- Seals the wiring cover of a limit switch against dust and splashing water (IP64).
- Datum: centre of the joint. The switch body offers a flat rim round an opening of 45.4 x 29 mm with 1 mm corners.
- The cover has a groove 1 mm deep and 2.1 mm wide. Its outer edge measures 49.3 x 32.9 mm with corners of about 3 mm.
- When shut, the cover's rim stands 0.6 mm off the body.
- Two hooks along the bottom and a single screw at the top close the cover, so the seal must yield easily.
- Electricians take the cover off on site. The seal must stay with it.
- 100,000 a year.

Shut, the groove floor is 1.0 + 0.6 = 1.6 mm from the body. Hooks and one screw cannot squeeze solid rubber evenly round a frame this long, so I use closed-cell nitrile sponge. At 2.4 mm thick it is squeezed by 0.8 mm, a third, which closes the joint and still leaves some give for an uneven rim.

The band is 2 mm wide, 0.1 mm less than the groove, and follows it at 49.2 x 32.8 mm outside. A self-adhesive back keeps it in the cover when the cover comes off.

It is a flat ring of constant thickness, so a steel-rule die cuts it from sheet in one stroke. A 2 mm web is wide enough to cut cleanly and to handle at the bench.

The model, in CadQuery:

```python
"""Gasket, uncompressed. The origin lies 21.3 mm below the centre of the joint (z is up), level with the face toward the body; the cover is toward -Y."""

import cadquery as cq

BODY_W = 51
RIM_R = 3.8
COVER_H = 38.6
NOTCH_H = 4
GASKET_T = 2.4
GASKET_W = 2
GASKET_INSET = 1.9
BLOCK_Z = (NOTCH_H + COVER_H) / 2


def rim(inset):  # outline of the wiring space, above the cover's hinge
    return (
        cq.Workplane("XZ", origin=(0, 0, BLOCK_Z))
        .rect(BODY_W - 2 * inset, COVER_H - NOTCH_H - 2 * inset)
        .extrude(GASKET_T)
        .edges("|Y")
        .fillet(max(RIM_R - inset, 0.5))
    )


def seal_band(width):
    return rim(GASKET_INSET - width / 2).cut(rim(GASKET_INSET + width / 2))


result = seal_band(GASKET_W)
```
